Two of these leaves and a pin make one hinge for the lid of a child's jewellery box. The same leaf must serve on the case and on the lid. Distances are from the pin's axis.

- The pin is 25 mm long and 1.9 mm thick, with a 2.08 mm knurl over 4 mm at one end that must be gripped.
- The axis lies 2 mm off the outer faces of both boards.
- Each board has two 2.5 mm rivet holes, 15 mm apart and 7 mm from the axis.
- Room on the lid: 18 mm from the axis, 30 mm along it.
- The lid opens 97 degrees and must stop there with no other stay.
- A child may push the open lid with 10 N, 117 mm from the axis. Two hinges share this.
- Visible, so it needs a decorative finish.
- Four in each box: 200,000 a year.

The stop has to be part of the leaf, and one tool should make all four. I use 1 mm HC380LA steel strip, blanked and curled in a progressive die, then brass plated.

Two knuckles, 6.1 and 4.95 mm wide, curl round the pin with a 2 mm bore. When a second leaf is turned end for end, its knuckles fill the gaps. The plate starts 2.5 mm from the axis and so clears the other leaf's 2 mm barrel radius.

From one side of each knuckle stands a 1.3 mm dog, which begins 48.5 degrees round the curl. The dogs of the two leaves share the same gap and meet after 2 x 48.5 = 97 degrees.

A 10 N push puts 585 N mm on each hinge: 195 N, or 163 MPa, on each pair of dogs. Each knuckle carries one dog, and so half of the 585 N mm: the narrower one's root bends at 293 x 6 / 4.95 = 355 MPa. Soft DC01 strip begins to yield at its surface by 280 MPa, so it would be 75 MPa over and stay bent after such a push. HC380LA yields at 380 MPa or more, which leaves only 25 MPa, and still curls to this radius. Samples must show that the leaf doesn't stay bent.

The part in CadQuery (millimetres):

```python
"""Hinge leaf. A flat stop hinge: its dogs butt on those of the other leaf, inside the barrel, when the lid is open.

The leaf lies on its board at z = 0; the pin's axis runs along x at y = 0, z = 2.
"""

import math

import cadquery as cq

LID_OPEN = 97
HINGE_L = 25
LEAF = 1  # HC380LA strip, as soft DC01 would stay bent after a push on the open lid
LEAF_W = 14
KNUCKLE_R, CURL, SETBACK = 1, 290, 2.5
RIVET_D, RIVET_X, RIVET_Y = 2.5, 7.5, 7  # closed on washers
KNUCKLES, DOG_W, DOG_ARC = [(-HINGE_L / 2, -6.4), (0.05, 5)], 1.3, (LID_OPEN / 2, 175)  # a dog stands out of each knuckle's side, between these angles of its curl


def curl(x, width, inner, outer, start, end):
    """A length of tube wall about the pin, its angles counted from the leaf."""

    def at(radius, angle):
        a = math.radians(angle)
        return radius * math.sin(a), -radius * math.cos(a)

    middle = (start + end) / 2
    return (
        cq.Workplane("YZ", origin=(x, 0, LEAF + KNUCKLE_R))
        .moveTo(*at(inner, start))
        .lineTo(*at(outer, start))
        .threePointArc(at(outer, middle), at(outer, end))
        .lineTo(*at(inner, end))
        .threePointArc(at(inner, middle), at(inner, start))
        .close()
        .extrude(width)
    )


part = (
    cq.Workplane("XY")
    .moveTo(0, -(LEAF_W + SETBACK) / 2)
    .rect(HINGE_L, LEAF_W - SETBACK)
    .extrude(LEAF)
    .edges("|Z and <Y")
    .fillet(3)
    .faces(">Z")
    .workplane(origin=(0, 0, LEAF))
    .pushPoints([(-RIVET_X, -RIVET_Y), (RIVET_X, -RIVET_Y)])
    .hole(RIVET_D + 0.1)
)

for left, right in KNUCKLES:
    strip = cq.Workplane("XY", origin=(left, -SETBACK, 0)).box(right - left, SETBACK, LEAF, centered=False)
    knuckle = curl(left, right + DOG_W - left, KNUCKLE_R, KNUCKLE_R + LEAF, 0, CURL)
    for start, end in ((0, DOG_ARC[0]), (DOG_ARC[1], CURL)):
        knuckle = knuckle.cut(curl(right, 2 * DOG_W, KNUCKLE_R - LEAF / 2, KNUCKLE_R + 1.5 * LEAF, start, end))
    part = part.union(strip).union(knuckle)

result = part
```
